A warning beacon has to stand upright on a hood that curves away beneath it. Design what goes between them.

Datum is the beacon's flat underside, 94 mm across. It has three M4 threads on a 60 mm circle and a cable in its centre. The hood, 4 mm ABS, lies about 20 mm below the datum on the inner side and falls to about 65 mm below it on the outer side. The hood has a 14 mm hole for the cable and three 9 mm holes for a key, in line with the beacon's threads. In front of the beacon and a little inward lies the corner of a sunk well in the hood. Its rim is rounded by 9 mm: the rounding starts 43 mm from the beacon's axis, and the well's wall begins at 52 mm.

The beacon weighs 0.2 kg and is 75 mm high. A knock of 100 N at its top must not break it off. Water shouldn't stand under the beacon. The part is seen from all sides and painted with the hood. One per machine, 200 a year.

A level seat above and a sloping, curved foot below make every side a different height. Moulding gives that shape each time, so the collar is injection moulded in ABS and painted white with the hood.

The seat is a 3 mm plate, 114 mm across, with a 14 mm lip turned down: wider than the beacon, so water drips off outside. Below it a round neck, about 84 mm across, is cut to the hood's surface and bonded there. Its walls taper by 0.6° a side to leave the tool.

The well's rim sets the neck's width. At 100 mm across, about 30 mm of the foot would stand over the rounding. Cut as if the rim were sharp, it would hang there by up to 4 mm, where no glue holds and water gets in. Cut to the rounding, it would still gape by over 1 mm if it were glued on 1 mm out of place. At 84 mm the foot ends 1 mm before the rounding and meets the hood all round. Inside, it stays 4 mm clear of the holes for the key.

A knock of 100 N acts about 120 mm above the hood: 12 N m. On a ring 81 mm across and 2.3 mm thick, its thinnest foot, that is 1.0 MPa in the glue. The beacon's edge bears on the plate 5 mm outside the neck. The knock presses it down there with about 130 N, which bends a 20 mm length of the plate to 22 MPa, about half of what ABS bears.

Three 4.5 mm holes take the screws from below, where the key reaches them, and a 14 mm hole the cable.

The part in CadQuery (millimetres):

```python
"""Beacon collar."""

import cadquery as cq

BODY_PLAN = [(0, 0, 3000), (374, 16, 125), (390, 460, 2000), (390, 1165, 2000), (384, 1472, 36), (0, 1478, 3000)]  # left half: x, y, corner radius
HOOD_ROWS = [
    (-44, 8, 290, 290, 290, 0), (-22, 12, 380, 380, 380, 0), (-2, 22, 475, 472, 460, 0), (16, 42, 562, 558, 528, 0),
    (64, 50, 644, 638, 594, 0), (165, 40, 714, 706, 656, 0), (320, 20, 780, 764, 705, 1), (480, 0, 831, 812, 745, 6),
    (640, 0, 868, 846, 775, 14), (800, 0, 894, 872, 802, 19), (960, 0, 911, 889, 820, 21), (1120, 0, 922, 900, 830, 24),
    (1270, 0, 927, 905, 835, 26), (1370, 0, 927, 907, 837, 28), (1408, -1, 925, 906, 837, 26), (1432, -3, 921, 902, 836, 8),
    (1457, -6, 912, 892, 832, 4), (1476, -6, 885, 866, 815, 0), (1494, -6, 845, 826, 775, 0), (1512, -6, 800, 785, 735, 0)]
ROOF_STATIONS = [(0, 0), (110, 0.09), (210, 0.42), (268, 0.78)]  # x, share of the fall from crown to roof edge
SHOULDER_STATIONS = [(294, 0, 0), (308, 0.08, 0.1), (322, 0.25, 1), (346, 0.42, 1), (373, 0.62, 0.1), (390, 1, 0), (404, 1.45, 0), (418, 1.9, 0)]  # x, share of the fall to the crease, of the scoop
MOULDED_WALL = 3
BEACON = (-268, 1362)
BEACON_SEAT = 938
COLLAR_D = 114
COLLAR_LIP = 14


def both_sides(half):
    """The corners of a left half, followed by their mirror images."""
    return [*half, *[(-c[0], *c[1:]) for c in half[::-1] if c[0]]]


def blend(points, t):
    """The point at t (1 to n - 2) of the uniform cubic B-spline over these points."""
    k = max(1, min(int(t), len(points) - 3))
    s = t - k
    weights = ((1 - s) ** 3, 3 * s ** 3 - 6 * s * s + 4, -3 * s ** 3 + 3 * s * s + 3 * s + 1, s ** 3)
    return tuple(sum(w * p[i] for w, p in zip(weights, points[k - 1:k + 3])) / 6 for i in range(3))


def hood_net():
    net = []
    for y, sweep, crown, edge, crease, scoop in HOOD_ROWS:
        half = [(x, crown + (edge - crown) * fall) for x, fall in ROOF_STATIONS]
        half += [(x, edge + (crease - edge) * fall - scoop * share) for x, fall, share in SHOULDER_STATIONS]
        net.append([(x, y + sweep * abs(x / BODY_PLAN[2][0]) ** 3, z) for x, z in both_sides(half[::-1])])
    return net


def hood_top():
    net = hood_net()
    across, along = len(net[0]) - 3, len(net) - 3
    grid = []
    for i in range(3 * across + 1):
        column = [blend(row, 1 + i / 3) for row in net]
        grid.append([cq.Vector(*blend(column, 1 + k / 3)) for k in range(3 * along + 1)])
    return cq.Face.makeSplineApprox(grid, tol=0.05, minDeg=3, maxDeg=3)


r, t = COLLAR_D / 2, MOULDED_WALL

profile = (
    cq.Sketch()
    .polygon([
        (0, 0), (0, -t), (r - 18.2, -t), (r - 17.3, -90), (r - 15.9, -90), (r - 15, -t),
        (r - 3, -t), (r - 2.6, -COLLAR_LIP), (r, -COLLAR_LIP), (r - 0.3, 0), (0, 0)])
    .vertices(cq.selectors.BoxSelector((r - 1, -1, -1), (r + 1, 1, 1)))
    .fillet(4)
    .reset()
    .vertices(cq.selectors.BoxSelector((r - 19, -t - 0.5, -1), (r - 2, -t + 0.5, 1)))
    .fillet(1)
    .reset()
)

hood = hood_top().moved(cq.Location(cq.Vector(-BEACON[0], -BEACON[1], 0.1 - BEACON_SEAT)))

# its neck is cut to the hood's top, and ends before the rounding of the well's rim
collar = (
    cq.Workplane("XZ")
    .placeSketch(profile)
    .revolve(360, (0, 0, 0), (0, 1, 0))
    .split(hood)
    .solids(">Z")
)

result = (
    collar.copyWorkplane(cq.Workplane("XY"))
    .pushPoints([(0, 0)])
    .hole(14)
    .polarArray(60 / 2, 0, 360, 3)
    .hole(4.5)
)
```
